This is the little column that holds an ornamental steering wheel in a toy car. Nothing turns, and the only load is a child's fingers. Measure from the front axle rearward and from the deck's top upward.

The dashboard is 3 mm thick and leans forward by 12° from upright. Its mortise is 2.95 mm wide and 4.8 mm long up the plate, centred at 24.9 mm back and 19.5 mm up. The wheel is an 18 mm disc, 3 mm thick. The middle of its underside lies 30 mm back and 30 mm up, its axis rises rearward at 58° from level, and its mortise is 2.95 by 4.3 mm. Both joints are pushed together without glue. The yearly need is 20,000, and the car is used dry.

Both mortises lie in the car's middle plane, so a flat plate cut to the right angles can join them. Laser-cut 3 mm plywood does this with no bending or drilling.

The tenons are 5 mm long at the dashboard and 4.5 mm at the wheel, each 0.2 mm over its mortise, so they hold by pressure. Each is as deep as the plate it enters and has 0.4 mm chamfers at its tip. Their flat sides also keep the wheel from turning.

A push on the wheel tries to rock the column in the dashboard. Its foot therefore spreads over 11.5 mm of the dashboard's rear face, with shoulders above and below the tenon. From there it narrows to a 6.5 mm neck. At the wheel, 1 mm shoulders on each side set the height and the 58° angle, so the child has nothing to align.

CAD program (FreeCAD, mm):

```python
"""Steering column.

In the finished part x runs rearward from 22.6 mm behind the front axle, y up from the deck's top and z across the car.
The planes DASH and STEERING lie in the whole car: y from the front axle, z from the floor, 38 mm below the deck's top.
"""

import FreeCAD as App
import Part
from FreeCAD import Vector

T = 3  # as gauged on each batch, 2.7 to 3.3: mortise widths and tenon depths follow it, tenon lengths don't
EASE = 0.4  # lead-in on tenons
DECK_Z = 38
DASH_Y, DASH_H, DASH_LEAN = 22.6, 30.3, 12
STEERING_Y = 30
STEERING_H = 30
COLUMN_RISE = 58
COLUMN_AT, COLUMN_W, COLUMN_TENON, STEERING_TENON = 11, 6.5, 5, 4.5
DASH = App.Placement(Vector(0, DASH_Y, DECK_Z + DASH_H), App.Rotation(Vector(1, 0, 0), 90 + DASH_LEAN))
STEERING = App.Placement(Vector(0, STEERING_Y, DECK_Z + STEERING_H), App.Rotation(Vector(1, 0, 0), COLUMN_RISE - 90))
STEERING = STEERING * App.Placement(Vector(0, 0, T / 2), App.Rotation())


def at(plane, up, out):
    point = plane.multVec(Vector(0, up, out))
    return Vector(point.y - DASH_Y, point.z - DECK_Z, 0)


root, neck, tip = COLUMN_TENON / 2, COLUMN_W / 2, STEERING_TENON / 2
heel = at(DASH, -COLUMN_AT - COLUMN_TENON, -T / 2 - COLUMN_W)
corners = [
    # tenon in the dash
    at(DASH, -COLUMN_AT + root, T / 2 - EASE),
    at(DASH, -COLUMN_AT + root - EASE, T / 2),
    at(DASH, -COLUMN_AT - root + EASE, T / 2),
    at(DASH, -COLUMN_AT - root, T / 2 - EASE),
    at(DASH, -COLUMN_AT - root, -T / 2),
    at(DASH, -COLUMN_AT - COLUMN_TENON, -T / 2),
    heel,
    # tenon in the steering
    at(STEERING, neck, -T / 2),
    at(STEERING, tip, -T / 2),
    at(STEERING, tip, T / 2 - EASE),
    at(STEERING, tip - EASE, T / 2),
    at(STEERING, -tip + EASE, T / 2),
    at(STEERING, -tip, T / 2 - EASE),
    at(STEERING, -tip, -T / 2),
    at(STEERING, -neck, -T / 2),
    at(DASH, -COLUMN_AT + COLUMN_W, -T / 2),
    at(DASH, -COLUMN_AT + root, -T / 2),
]
face = Part.Face(Part.makePolygon(corners + corners[:1]))
column = face.translated(Vector(0, 0, -T / 2)).extrude(Vector(0, 0, T))
column = column.makeFillet(3, [e for e in column.Edges if e.CenterOfMass.distanceToPoint(heel) < 0.01])

result = column
Part.show(result)
```
